Two upright walls carry five drawers between them in a wheeled ward cabinet. Datum: x = 0 on the drawer side, outward positive; y = 0 at mid-depth, front negative; z = 0 on the chassis floor.
- Deck underside at z 778; cabinet faces at y ±230.
- M4 screws from the drawer side: slides at y ±160, z 79, 316, 474, 632, 711; sill at y -210, z 14; back panel at y 210, z 14, 393, 743.
- M4 screws at x 16: from below at y -160, 0, 160; from above at y ±175.
- Corner posts fill x > 15 where |y| > 200; from |y| 230.8 outward their lips reach in to x 5.
- Right wall only: 6 mm pins at y -196, their centres moving from 4.5 below to 19 above drawer undersides at z 33, 270, 428, 586, 665. A pin guard takes 4 mm rivets at y -173, 4.5 below each underside.
- Load 810 N down; 250 N at a front slide screw.
- Outer side closed after assembly; wiped with alcohol; 4,000 a year.

Strength is easy: 810 N over a 380 x 1.21 mm foot is 1.8 MPa. The wall's real task is to hold many fixings in place, so I punch it from 1.21 mm DC01 on a turret, fold it and powder coat it.

Nobody can reach the outer side later, so every M4 screw gets a clinch nut with masked threads. There are 21 nuts for 19 screws: the two at the front at z 393 and 743 stay empty, and are there so that the wall can be turned round. The front and back flanges are 14 mm wide, 1 mm short of the posts' bodies and 0.8 mm behind their lips, and stiffen the long edges. Foot and head are 24 mm wide and 380 mm long, which keeps them clear of the posts.

Slide and tab holes are symmetrical about mid-depth, so one piece turned round serves either side. On the left wall the pin slots come to the back and stay unused. They are 6.6 x 29.5 mm, with 0.3 mm of play each side of a pin. Three nuts in the foot and two in the head let the wall fit one way up only.

The part in CadQuery (millimetres):

```python
"""Inner wall. One piece for either side; its front flange is the bright strip beside the drawers."""

import cadquery as cq

T20 = 0.91
T18 = 1.21
BEND_R = 1.2
CLINCH_HOLE = 5.4
RIVET_HOLE = 4.2
BASE_H = 33
BASE_Z = 153
COVER_T = 3
GAP = 3
SILL_H = 22
HEIGHTS = {"Shallow": 76, "Medium": 155, "Deep": 234}
STACK = ["Shallow", "Shallow", "Medium", "Medium", "Deep"]
BOX_RISE = 5
SLIDE_PITCH = 320
SLIDE_RISE = 46
RAIL_H = 14
RAIL_RISE = 1
PIN_D = 6
PIN_Y = -196
PIN_LIFT = 8
PIN_PLAY = 0.3
UNDER_GAP = 2.5
OVER_TRAVEL = 1
KEEPER_Y = -181
KEEPER_FOOT = 14
FACE_Y, POST_L = 230, 778
STRIP_W, FOOT_W, FOOT_L, FOOT_SCREW = 14, 24, 380, 16
FOOT_SCREWS, HEAD_SCREWS = (-160, 0, 160), (-175, 175)  # unlike, so that a wall fits one way up only
TAB_SCREW = 20
TAB_HEIGHTS = (SILL_H / 2, 390, 740)
COVER_Z = BASE_Z + BASE_H
FLOOR_Z = COVER_Z - COVER_T
FRONT_Z = [COVER_Z + SILL_H + sum(HEIGHTS[k] + GAP for k in STACK[i:]) - HEIGHTS[kind] / 2 for i, kind in enumerate(STACK)]
BOX_Z = [z - HEIGHTS[kind] / 2 + BOX_RISE for z, kind in zip(FRONT_Z, STACK)]
RIDER_Z = RAIL_RISE + RAIL_H - PIN_LIFT + PIN_D / 2  # the pin that a drawer's rail lifts, from the drawer's underside
BLOCKER_Z = RAIL_RISE - UNDER_GAP - PIN_D / 2  # the pin that rises in front of that rail
KEEPER_RIVETS = [(KEEPER_Y + KEEPER_FOOT / 2 + T20, z + BLOCKER_Z) for z in BOX_Z]


def channel(plane, width, depth, length, t, r=BEND_R):
    """A folded U, centred on the plane with its back on the x axis."""
    outer = r + t
    return (
        cq.Workplane(plane)
        .moveTo(-width / 2, depth)
        .vLineTo(outer)
        .tangentArcPoint((outer, -outer))
        .hLineTo(width / 2 - outer)
        .tangentArcPoint((outer, outer))
        .vLineTo(depth)
        .hLine(-t)
        .vLineTo(outer)
        .tangentArcPoint((-r, -r))
        .hLineTo(-width / 2 + outer)
        .tangentArcPoint((-r, r))
        .vLineTo(depth)
        .close()
        .extrude(length / 2, both=True)
    )


WEB_NUTS = [(y * SLIDE_PITCH / 2, z + SLIDE_RISE - FLOOR_Z) for y in (-1, 1) for z in BOX_Z]
WEB_NUTS += [(y * (FACE_Y - TAB_SCREW), z + COVER_T) for y in (-1, 1) for z in TAB_HEIGHTS]

middle = (0, 0, POST_L / 2)
wall = channel(cq.Plane(middle, (0, -1, 0), (0, 0, 1)), 2 * FACE_Y, STRIP_W, POST_L - 2 * (BEND_R + T18), T18)
wall = wall.union(channel(cq.Plane.named("ZX", middle), POST_L, FOOT_W, FOOT_L, T18))

web_holes = cq.Workplane("YZ").pushPoints(WEB_NUTS).circle(CLINCH_HOLE / 2).extrude(T18)
foot_holes = (
    cq.Workplane("XY")
    .pushPoints([(FOOT_SCREW, y) for y in FOOT_SCREWS])
    .circle(CLINCH_HOLE / 2)
    .extrude(T18)
)
head_holes = (
    cq.Workplane("XY", origin=(0, 0, POST_L - T18))
    .pushPoints([(FOOT_SCREW, y) for y in HEAD_SCREWS])
    .circle(CLINCH_HOLE / 2)
    .extrude(T18)
)
wall = wall.cut(web_holes).cut(foot_holes).cut(head_holes)

# the interlock's slots and rivet holes
low, high = BLOCKER_Z - PIN_D / 2, RIDER_Z + PIN_LIFT + OVER_TRAVEL + PIN_D / 2
slots = (
    cq.Workplane("YZ")
    .pushPoints([(PIN_Y, z + (low + high) / 2 - FLOOR_Z) for z in BOX_Z])
    .slot2D(high - low, PIN_D + 2 * PIN_PLAY, 90)
    .extrude(T18)
)
rivet_holes = (
    cq.Workplane("YZ")
    .pushPoints([(y, z - FLOOR_Z) for y, z in KEEPER_RIVETS])
    .circle(RIVET_HOLE / 2)
    .extrude(T18)
)
result = wall.cut(slots).cut(rivet_holes)
```
